- Job: one sheet of a stator tooth. Twelve tooth stacks, each 20.3 mm long, close into a ring round a ten-pole rotor.
- Datum: motor axis, x outward along the tooth's middle.
- Rotor: 35 mm across; keep an air gap of 0.4 mm.
- Housing: bore 54 mm; the ring must be 54.03 mm across for its shrink fit.
- Coil: wound on the single tooth, 78 turns of wire 0.434 mm over the enamel, in layers of up to 11, on film 0.19 mm thick.
- End caps: each has a locating peg, 1.1 mm at its root, at x = 24.7.
- Winding machine: holds the stack by a 2 mm wide key in the middle of its outer face.
- Flux: up to 0.148 mWb through the tooth, alternating at 250 Hz at rated speed and 540 Hz at most.
- Needed: 41.8 million a year.

Iron loss at 250 to 540 Hz calls for thin electrical steel, so I take M270-35A at 0.35 mm; 58 sheets make the 20.3 mm. At almost 42 million a year the die must also do the stacking: it blanks strip with self-bonding varnish and bonds the counted sheets.

The tooth is 4.5 mm wide, which puts 0.148 mWb / (4.5 x 20.3 mm²) = 1.62 T in it. Wider would take room from the copper. Between tip and yoke there are 5.2 mm, enough for eleven wires (4.77) and two films (0.38). The yoke is 3 mm deep at the tooth and 2.2 mm at the joints. Tips 7.6 mm wide leave 1.7 mm between neighbours at the bore.

A half-round tongue of 0.5 mm radius enters a groove 0.03 mm larger, which lines up the ring. The 1.2 mm hole takes the caps' pegs, and a notch 0.6 mm deep takes the winder's key.

The model, in CadQuery:

```python
"""Tooth lamination."""

import math
import cadquery as cq

STATOR_D = 54
SHRINK_FIT = 0.03
TEETH = 12
SHEET_T = 0.35
BORE_D, TOOTH_W, TIP_W, TIP_BACK, YOKE_IN, ROOT_R = 35.8, 4.5, 7.6, 18.8, 24, 0.2
TONGUE_AT, TONGUE_R, TONGUE_PLAY, GRIP_W, GRIP_DEPTH = 25.9, 0.5, 0.03, 2, 0.6
STACK_HOLE_AT = 24.7
STACK_HOLE_D = 1.2


def polar(radius, degrees):
    return radius * math.cos(math.radians(degrees)), radius * math.sin(math.radians(degrees))


def tooth_outline():
    """One twelfth of the stator; X points outward."""
    half, far = 180 / TEETH, STATOR_D
    sector = cq.Workplane("XY").polyline([(0, 0), polar(far, -half), polar(far, half)]).close().extrude(SHEET_T)
    slot = [(TIP_BACK, TOOTH_W / 2), (YOKE_IN, TOOTH_W / 2), (YOKE_IN, far), (0, far), (0, TIP_W / 2), (TIP_BACK, TIP_W / 2)]
    slots = cq.Workplane("XY").polyline(slot).close().extrude(SHEET_T).mirror("XZ", union=True)
    tooth = (
        cq.Workplane("XY")
        .circle((STATOR_D + SHRINK_FIT) / 2)
        .circle(BORE_D / 2)
        .extrude(SHEET_T)
        .intersect(sector)
        .cut(slots)
        .edges("|Z")
        .filter(lambda e: abs(abs(e.Center().y) - TOOTH_W / 2) < 1e-6)
        .fillet(ROOT_R)
    )
    # tongue and groove to the neighbours, and the notch by which the winder holds the stack
    tongue = cq.Workplane("XY").moveTo(*polar(TONGUE_AT, half)).circle(TONGUE_R).extrude(SHEET_T)
    groove = cq.Workplane("XY").moveTo(*polar(TONGUE_AT, -half)).circle(TONGUE_R + TONGUE_PLAY).extrude(SHEET_T)
    notch = (
        cq.Workplane("XY")
        .box(2 * GRIP_DEPTH, GRIP_W, SHEET_T, centered=(True, True, False))
        .edges("|Z")
        .fillet(ROOT_R)
        .translate((STATOR_D / 2, 0, 0))
    )
    # the stacking hole, which also locates the insulators
    stack_hole = cq.Workplane("XY").moveTo(STACK_HOLE_AT, 0).circle(STACK_HOLE_D / 2).extrude(SHEET_T)
    return tooth.union(tongue).cut(groove).cut(notch).cut(stack_hole)


result = tooth_outline()
```
